- Left half of a toy robot's body, 100,000 a year. x rearward, y up from the floor, z out from the joint.
- Right half: lip 1 high, 0.75 to 1.5 inside the skin; screw tubes reach z 16 at (46.5, 148.5), (-15.5, 102.5), (40.5, 88.5), (-17, 148.5).
- Arm: 14 journal at (7, 131.5), z 35.3 to 41.2; stop lug 3 wide, 30° long between the centres of its round ends, radius 15, opposite the arm; swing -29° to 52° from level; sprung noses at radius 18.6, z 31 to 35.
- Leg: key 22 x 15 at (0, 90.5), reaching in to z 24.3; held by four 2.3 screws from inside, at x ±8, y 86 and 95; motor leads through its middle; 6.3 N m sideways.
- Neck: 28 journal at x 21.5; 35 flange, y 148.5 to 151.3, under 3 of sponge; turns 30° each way, to stops for a forward lug 8 wide that reaches radius 23 and y 153.
- Tray tongue: 24.5 x 7, 26 long, its top from (-30.5, 124.2), falling 3° rearward; a groove across the top, 17 along. Flap pins: 2.4 at (-27.3, 127.4).
- Back panel: 49 wide, y 85 to 148.5, at x 71; round it a flange 1.5 wide, x 69.5 to 71, held inside the back wall.
- Microphone sleeve: 8 x 3.7 at (36.5, 104).
- USB plug from below: x 48 to 57, z 0 to 13.6.

Nearly everything that mates here does so along z or at the joint. I part the shell at the joint and mould it in ABS, 1.5 thick with 1° of draft; the cavity then forms the shoulder bearing and hip socket without slides.

The leg's 6.3 N m is the hard load. Over a key 8 deep it is a couple of at least 6300 / 8 = 790 N, so the socket is a walled box with a 2 mm floor, and ribs tie it to the shoulder and the underside.

The shoulder barrel has 24 waves inside, 15° apart, for the noses, and a curved slot whose ends stop the lug. The roof is 3 thick round the neck, with ribs below it. Ramps there squeeze the sponge as the halves close, so nobody adjusts it.

Four bosses stop 14.8 from the joint and enter the tubes by 1.2, which lines the halves up. Ribs guide the tray's tongue.

The model, in build123d:

```python
"""Torso left."""

import functools
from math import cos, degrees, radians, sin, tan
from build123d import *

WALL, MID = 1.5, 0.45  # MID: how far under the skin bosses and ribs end
DRAFT, RIB_DRAFT = 1, 0.6
RIB = 1.1  # at its tip
PLAY = 0.15  # between mouldings, a side
LIP_H = 1
LIP_AT = 0.7
PILOT = 1.8
CLEAR = 2.6
BOSS_D = 4.6
SOCKET_H = 1.2
HIP_Y, HIP_W, HIP_H, HIP_CORNER, HIP_DEEP, HIP_FLOOR, HIP_WIRE_D = 90.5, 22, 15, 3, 8, 2, 6.5
HIP_RIB_X = 7
HIP_RIB_TOP = 112
TORSO_HALF, TORSO_EDGE, TORSO_CORNER, WAIST_HALF = 32.5, 5, 6, 31.3
TORSO_TOP, TORSO_BOTTOM, PACK_BOTTOM, PACK_X, TORSO_BACK = 156.5, 79, 76.5, 45, 73
CHEST = ((-19.5, TORSO_BOTTOM), (-29.8, 121), (-33.5, TORSO_TOP))  # an arc
WAIST_TOP = 140.5
SHOULDER, SOCKET_R, SOCKET_END = (7, 131.5), 20, 41
TORSO_SCREWS, TORSO_MEET = ((46.5, 148.5), (-15.5, 102.5), (40.5, 88.5), (-17, 148.5)), -16
TORSO_TIES = ((90,), (180,), (270,), (90, 180))
HIP_PAD, HIP_PAD_H = (-12, 24, 83.5, 101), 1
PACK_RIBS, PACK_RIB_Y, PACK_LATCH, PACK_RELIEF = (60, 63.5, 67), (98.5, 132), (45.5, 54, 104, 127), 0.7
PACK_SEAM, PACK_HINGES = 63, (107.5, 124)  # a line round the pack; the latch's two lugs
PACK_PLATE = ((PACK_SEAM, 151), (PACK_SEAM, 138), (57.5, 134.5), (57.5, 96.5), (PACK_SEAM, 92), (PACK_SEAM, 82), (69, 82), (69, 151))
SOCKET_BLEND, MARK_DEEP = 1.2, 0.3
MIC_AT, MIC_HOLE, VENTS = (36.5, 104), 1.5, ((32, 108.5), (29, 101))
MIC_H = 2.7
MIC_SLEEVE_D = 8
MIC_SLEEVE_FLOOR = 1
PORT_X = (48.1, 57.1)
PORT_HALF = 13.6
TRAY_H = 7
TRAY_AT = (-30.5, 124.2)
TRAY_RISE = 3
TONGUE_L = 26
TONGUE_GROOVE = 17
TONGUE_LIFT = 0.3
SLOT_HALF = 12.6
FLAP_AT = (-27.3, 127.4)
FLAP_OUT = 3.3
FLAP_HALF = 14.5
FLAP_PIN_D = 2.4
ROOF_RIB_H = 7
PANEL_X = 71
PANEL_HALF = 24.5
PANEL_Y = (85, 148.5)
PANEL_RIB_Y = (105, 135)
ARM_DROP = 14
ARM_RANGE = (-15, 66)
JOURNAL_R = 7
JOURNAL_L = 5.9
STOP_R, STOP_W, STOP_ARC = 15, 3, 30  # the shoulder's stop lug
CLICKS = 24
CLICK_R = 23.6
CLICK_D = 12
NECK_WASHER = (28.2, 35, 3)
NECK_Y = 21.5
NECK_SWING = 30
NECK_JOURNAL_R = 14
NECK_FLANGE_R = 17.5
NECK_FLANGE_Y = (148.5, 151.3)
NECK_LUG_W = 8
NECK_STOP = 16
NECK_STOP_T = 2.2
NECK_STOP_Y = (150.6, 153)
NECK_SEAT = 3
ROOF_PAD = (-4, 47)
ROOF_GUSSETS, GUSSET_LEAN = ((15, 149.2), (21.5, 144.3), (28.5, 112)), 17  # place and foot; they leave the detent a way in
HEAD_Z = 204
SHEET = 1.3


def both(x, *rest):
    return [(x, *rest), (-x, *rest)]


def disc(r, at=(0, 0)):
    with BuildSketch() as sketch:
        with Locations(at):
            Circle(r)
    return sketch.face()


def block(x0, x1, y0, y1, r=0):
    with BuildSketch() as sketch:
        with Locations(((x0 + x1) / 2, (y0 + y1) / 2)):
            Rectangle(abs(x1 - x0), abs(y1 - y0))
        if r:
            fillet(sketch.vertices(), r)
    return sketch.face()


def outline(points, r=0):
    with BuildSketch() as sketch:
        with BuildLine():
            Polyline(*points, close=True)
        make_face()
        if r:
            fillet(sketch.vertices(), r)
    return sketch.face()


def shrunk(face, by):
    return Face(face.outer_wire().offset_2d(-by, kind=Kind.INTERSECTION)) if by else face


def drafted(face, z0, z1, edge=0, draft=DRAFT):
    """The face at z0, raised or sunk to z1. It narrows by the draft on the way, and its far edge may be rounded."""
    face = face if face.normal_at().Z > 0 else -face
    solid = Solid.extrude_taper(face, (0, 0, abs(z1 - z0)), draft) if draft else Solid.extrude(face, (0, 0, abs(z1 - z0)))
    if edge > 0.2:
        solid = solid.fillet(edge, max(solid.faces(), key=lambda f: abs(f.center().Z)).edges())
    return Pos(0, 0, z0) * (solid if (z1 > z0) == (solid.center().Z > 0) else solid.mirror(Plane.XY))


def post(at, d, root, tip, draft=RIB_DRAFT):
    """A boss, pin or cored hole along z, of diameter d at its tip."""
    plane = Plane((*at, root), z_dir=(0, 0, 1 if tip > root else -1))
    if not draft:
        return Solid.make_cylinder(d / 2, abs(tip - root), plane)
    return Solid.make_cone(d / 2 + abs(tip - root) * tan(radians(draft)), d / 2, abs(tip - root), plane)


def rib(x0, x1, y0, y1, root, tip, draft=RIB_DRAFT):
    """A rib or cored slot along z, with these sizes at its tip."""
    grow = abs(tip - root) * tan(radians(draft))
    return drafted(block(min(x0, x1) - grow, max(x0, x1) + grow, min(y0, y1) - grow, max(y0, y1) + grow), root, tip, draft=draft)


def turned(points, at=(0, 0)):
    """A half section of (radius, z), revolved about z."""
    with BuildPart() as body:
        with BuildSketch(Plane.XZ):
            add(outline(points))
        revolve(axis=Axis.Z)
    return Pos(*at) * body.solid()


def bore(at, d, z0, z1):
    return post(at, d, z0, z1, draft=0)


def below(z):
    return Solid.make_box(400, 400, 100, Plane((-200, -100, z - 100)))


def pilot(at, mouth, floor, d=PILOT):
    """The cored hole of a screw boss, with its lead-in."""
    step, end = 0.3 if floor > mouth else -0.3, d / 2 - abs(floor - mouth) * tan(radians(RIB_DRAFT))
    return turned([(0, mouth - step), (d / 2 + 0.3, mouth - step), (d / 2 + 0.3, mouth), (d / 2, mouth + step), (end, floor), (0, floor)], at)


def rebate(section):
    return drafted(section(LIP_AT - 0.03).face(), -1, LIP_H + 0.05, draft=0) - drafted(section(WALL + 0.3).face(), -1, LIP_H + 1, draft=0)


def torso_face():
    with BuildSketch() as sketch:
        with BuildLine():
            ThreePointArc(*CHEST)
            Polyline(CHEST[2], (TORSO_BACK, TORSO_TOP), (TORSO_BACK, PACK_BOTTOM), (PACK_X, PACK_BOTTOM), CHEST[0])
        make_face()
        fillet([v for v in sketch.vertices() if v.X != PACK_X], TORSO_CORNER)
        fillet([v for v in sketch.vertices() if abs(v.X - PACK_X) < 0.01], 100)
    return sketch.face()


def torso_section(inset):
    return shrunk(torso_face(), inset)


def waist_face():
    """The part of the flank that is set back round the hip."""
    with BuildSketch() as sketch:
        with BuildLine():
            ThreePointArc((SHOULDER[0] + 19, WAIST_TOP), (PACK_X - 4, 115), (PACK_X, 70))
            Polyline((PACK_X, 70), (-45, 70), (-45, WAIST_TOP), (SHOULDER[0] + 19, WAIST_TOP))
        make_face()
    return sketch.face()


@functools.cache
def torso_body(inset=0):
    with BuildPart() as body:
        add(drafted(shrunk(torso_face(), inset), 0, TORSO_HALF - inset, TORSO_EDGE - inset))
        add(drafted(shrunk(waist_face(), -inset - 1), TORSO_HALF + 0.5 - inset, WAIST_HALF - inset, draft=20), mode=Mode.SUBTRACT)
        add(drafted(disc(SOCKET_R - inset + 0.2, SHOULDER), 28, SOCKET_END - inset, 0.6 - inset))
    return body.part


UPRIGHT = Rot(-90, 0, 0)  # takes z to y
TRAY_IN_FLANK = Pos(*TRAY_AT) * Rot(0, 0, -TRAY_RISE)
HIP_SEAT = WAIST_HALF + HIP_PAD_H - HIP_DEEP  # the socket's floor, from the torso's seam
HIP_SCREWS = [at for s in (1, -1) for at in both(HIP_W / 2 - HIP_CORNER, HIP_Y + s * (HIP_H / 2 - HIP_CORNER))]


def hip_taper(grow, root, tip):
    """The hip's key or its socket, along z. It has the key's section at the tip, grown by so much."""
    grow += abs(tip - root) * tan(radians(RIB_DRAFT))
    return drafted(block(-HIP_W / 2 - grow, HIP_W / 2 + grow, HIP_Y - HIP_H / 2 - grow, HIP_Y + HIP_H / 2 + grow, HIP_CORNER + grow), root, tip, draft=RIB_DRAFT)


TORSO_IN, WAIST_IN = TORSO_HALF - WALL, WAIST_HALF - WALL
SLEEVE_END = SOCKET_END + 0.2 - JOURNAL_L + 0.1
MIC_POCKET = MIC_H + MIC_SLEEVE_FLOOR


def torso_notches():
    """Where neck, tray and back panel pass the seam."""
    slot = TRAY_IN_FLANK * drafted(block(-6, 4.5, -TRAY_H - 0.2, TONGUE_LIFT + 0.15), -LIP_H - 1, SLOT_HALF, draft=RIB_DRAFT)
    neck = Solid.make_cylinder(NECK_JOURNAL_R + PLAY, 10, Plane((NECK_Y, TORSO_TOP - NECK_SEAT - 1, 0), z_dir=(0, 1, 0)))
    back = drafted(block(TORSO_BACK - 3, TORSO_BACK + 6, PANEL_Y[0] - 0.35, PANEL_Y[1] + 0.35), -LIP_H - 1, PANEL_HALF + PLAY, draft=RIB_DRAFT)
    return [slot, neck, back]


def underside_notch(span, half):
    return drafted(block(*span, PACK_BOTTOM - 6, PACK_BOTTOM + 3), -LIP_H - 1, half)


def torso_ties(tip):
    """Ribs from the screws' tubes and bosses to the nearest walls."""
    tie = rib(0, 17, -SHEET / 2, SHEET / 2, TORSO_HALF, tip)
    return [Pos(*at) * Rot(0, 0, toward) * tie for at, ways in zip(TORSO_SCREWS, TORSO_TIES) for toward in ways]


def stop_arc(start, end, width, about=(0, 0)):
    with BuildSketch() as sketch:
        SlotArc(Edge.make_circle(STOP_R, Plane((*about, 0)), start, end), width)
    return sketch.face()


def stop_slot():
    """The shoulder's lug runs in this slot, whose ends are its stops."""
    play = 0.25
    beyond = STOP_ARC / 2 - degrees(play / STOP_R)
    slot = stop_arc(ARM_DROP - ARM_RANGE[1] - beyond, ARM_DROP - ARM_RANGE[0] + beyond, STOP_W + 2 * play, SHOULDER)
    return drafted(slot, SOCKET_END - WALL - 0.5, SOCKET_END + 1, draft=0)


def hip_pocket():
    mouth = WAIST_HALF + HIP_PAD_H
    lead_in = drafted(block(-HIP_W / 2 - 0.7, HIP_W / 2 + 0.7, HIP_Y - HIP_H / 2 - 0.7, HIP_Y + HIP_H / 2 + 0.7, HIP_CORNER + 0.7), mouth + 0.1, mouth - 0.7, draft=45)
    return hip_taper(0.05, TORSO_HALF + 1, HIP_SEAT) + lead_in


def neck_ramps():
    """Under the roof, along the seam and round the neck's notch. They press the sponge washer down as the halves close."""
    low, high, r = TORSO_TOP - NECK_SEAT - 0.3, NECK_FLANGE_Y[1] + NECK_WASHER[2] + 0.1, NECK_JOURNAL_R + PLAY
    with BuildPart() as ramps:
        with BuildSketch(Plane.YZ.offset(NECK_Y)):
            add(outline([(low, -LIP_H), (high, -LIP_H), (high, 0.1), (low, 0.1 + 1.5 * (high - low))]))
        extrude(amount=NECK_WASHER[1] / 2 + 0.5, both=True)
        add(Pos(NECK_Y, 0) * UPRIGHT * turned([(0, low), (r + high - low - 0.1, low), (r - 0.1, high), (0, high)]))
    return ramps.part


def pack_seam():
    """The line that carries the edge of the pack's plate over roof and underside."""
    ends = ((PACK_PLATE[0][1], HEAD_Z), (0, PACK_PLATE[5][1]))
    return [rib(PACK_SEAM - 0.5, PACK_SEAM, *span, TORSO_HALF + 1, -LIP_H) - torso_body(MARK_DEEP) - below(0) for span in ends]


def click_ring():
    """The waves in the shoulder's socket. Their flanks slope 24 degrees, so the detent's noses ride over them both ways."""
    mouth, valley = TORSO_IN + 0.1, SOCKET_R - WALL
    with BuildSketch() as waves:
        Circle(valley)
        with PolarLocations(CLICK_R, CLICKS, start_angle=ARM_DROP + 180 / CLICKS):
            Circle(CLICK_D / 2, mode=Mode.SUBTRACT)
    lead_in = turned([(0, mouth), (valley - 0.1, mouth), (valley - 1.3, mouth + 0.9), (0, mouth + 0.9)])
    return Pos(*SHOULDER) * (bore((0, 0), 2 * valley + 1, mouth, SOCKET_END) - drafted(waves.face(), mouth, SOCKET_END, draft=RIB_DRAFT) - lead_in)


def torso_fittings():
    """Ribs and bosses that both halves have."""
    stop_z = (NECK_LUG_W / 2 + NECK_STOP * sin(radians(NECK_SWING))) / cos(radians(NECK_SWING))
    roof, web = (TONGUE_GROOVE - 1.5, TONGUE_GROOVE + 1.8), (TONGUE_GROOVE - RIB / 2, TONGUE_GROOVE + RIB / 2)
    hip_back, hip_side = HIP_SEAT - HIP_FLOOR, HIP_W / 2 + 0.95
    floor, gusset_z = -TRAY_H - 0.13, NECK_FLANGE_R + 0.8
    slope = Pos(0, NECK_FLANGE_Y[0], gusset_z) * Rot(-GUSSET_LEAN, 0, 0) * below(0)
    return [
        TRAY_IN_FLANK * rib(1, TONGUE_L - 1.5, floor - RIB, floor, TORSO_HALF, 0.1),  # the tongue's guide
        TRAY_IN_FLANK * rib(*roof, TONGUE_LIFT + 0.1, TONGUE_LIFT + 0.1 + RIB, TORSO_HALF, 0.1),
        TRAY_IN_FLANK * rib(*web, floor - 0.5, TONGUE_LIFT + 0.6, TORSO_HALF, SLOT_HALF),
        TRAY_IN_FLANK * rib(*web, TONGUE_LIFT + 0.8, TONGUE_LIFT + RIB + ROOF_RIB_H, TORSO_HALF, 0.1),
        TRAY_IN_FLANK * rib(*web, 0.12, 1, TORSO_HALF, 0.1),  # the tray's weight lifts its groove onto this bead
        post(FLAP_AT, FLAP_PIN_D + 2, TORSO_HALF, FLAP_HALF + 0.2),
        TRAY_IN_FLANK * rib(9.5, 13, FLAP_OUT + 0.2, FLAP_OUT + 0.2 + RIB, TORSO_HALF, FLAP_HALF - 3),  # the open flap's stop
        rib(NECK_Y - NECK_STOP, NECK_Y - NECK_STOP + NECK_STOP_T, NECK_STOP_Y[0], TORSO_TOP, TORSO_HALF, stop_z),
        rib(*ROOF_PAD, TORSO_TOP - NECK_SEAT, TORSO_TOP, TORSO_HALF, 0.1),
        *[rib(x - SHEET / 2, x + SHEET / 2, foot, TORSO_TOP, TORSO_HALF, gusset_z) - slope for x, foot in ROOF_GUSSETS],
        *[rib(PANEL_X - 8, PANEL_X - WALL - 0.1, y, y + RIB, TORSO_HALF, PANEL_HALF - 1) for y in PANEL_RIB_Y],
        post(SHOULDER, 2 * (JOURNAL_R + WALL), SOCKET_END, SLEEVE_END),
        click_ring(),
        hip_taper(WALL + 0.05, TORSO_HALF, hip_back),  # the hip's socket, tied to shoulder and floor
        *[rib(x - RIB / 2, x + RIB / 2, PACK_BOTTOM, HIP_RIB_TOP, TORSO_HALF, hip_back) for x in (HIP_RIB_X, -HIP_RIB_X)],
        *[rib(x - RIB / 2, x + RIB / 2, PACK_BOTTOM, HIP_Y - 1, TORSO_HALF, 0.1) for x in (hip_side, -hip_side)],
    ]


@functools.cache
def torso_shell():
    with BuildPart() as shell:
        add(torso_body())
        add(drafted(block(*HIP_PAD, 2), WAIST_HALF - 0.5, WAIST_HALF + HIP_PAD_H, draft=10))
        add(drafted(outline(PACK_PLATE, 0.8), TORSO_HALF - 0.6, TORSO_HALF + PACK_RELIEF, draft=15))
        add(drafted(block(*PACK_LATCH, 1.5), TORSO_HALF - 0.5, TORSO_HALF + 2 * PACK_RELIEF, 0.5, draft=10))
        add([drafted(block(x - 1.1, x + 1.1, *PACK_RIB_Y, 1), TORSO_HALF, TORSO_HALF + PACK_RELIEF + 0.8, 0.5, draft=5) for x in PACK_RIBS])
        add([drafted(block(PACK_LATCH[1] - 1, PACK_LATCH[1] + 2.2, y - 0.9, y + 0.9, 0.6), TORSO_HALF - 0.5, TORSO_HALF + PACK_RELIEF + 0.3, draft=10) for y in PACK_HINGES])
        add(drafted(disc(SOCKET_R + 2 * SOCKET_BLEND, SHOULDER), WAIST_HALF - 0.3, TORSO_HALF + 2 * SOCKET_BLEND, draft=33))
        add([torso_body(WALL), *pack_seam()], mode=Mode.SUBTRACT)
    return shell.part


def torso_holes():
    return [
        turned([(0, SLEEVE_END - 1), (JOURNAL_R + 0.1, SLEEVE_END - 1), (JOURNAL_R + 0.16, SOCKET_END - 0.4), (JOURNAL_R + 0.5, SOCKET_END), (0, SOCKET_END)], SHOULDER),
        stop_slot(), hip_pocket(), neck_ramps(), pilot(FLAP_AT, FLAP_HALF + 0.2, TORSO_IN - 1.5, FLAP_PIN_D + 0.25),
        bore((0, HIP_Y), HIP_WIRE_D, HIP_SEAT - HIP_FLOOR, HIP_SEAT), *[bore(at, CLEAR, HIP_SEAT - HIP_FLOOR, HIP_SEAT) for at in HIP_SCREWS],
    ]


with BuildPart() as shell:
    add(torso_fittings())
    add([post(at, BOSS_D, TORSO_HALF, -TORSO_MEET - SOCKET_H) for at in TORSO_SCREWS] + torso_ties(0.5 - TORSO_MEET))
    add(post(MIC_AT, MIC_SLEEVE_D + 2.4, TORSO_HALF, WAIST_IN - MIC_POCKET))
    add(torso_body(MID), mode=Mode.INTERSECT)
    add(torso_shell())
    add(torso_holes(), mode=Mode.SUBTRACT)
    add([pilot(at, -TORSO_MEET - SOCKET_H, WAIST_IN) for at in TORSO_SCREWS], mode=Mode.SUBTRACT)
    add([post(MIC_AT, MIC_SLEEVE_D - 0.2, WAIST_IN - MIC_POCKET - 1, WAIST_IN), *[bore(at, MIC_HOLE, WAIST_IN, TORSO_HALF) for at in (MIC_AT, *VENTS)]], mode=Mode.SUBTRACT)
    add(rebate(torso_section), mode=Mode.SUBTRACT)
    add([*torso_notches(), underside_notch(PORT_X, PORT_HALF)], mode=Mode.SUBTRACT)  # for a micro-USB B plug's grip

result = shell.part
```
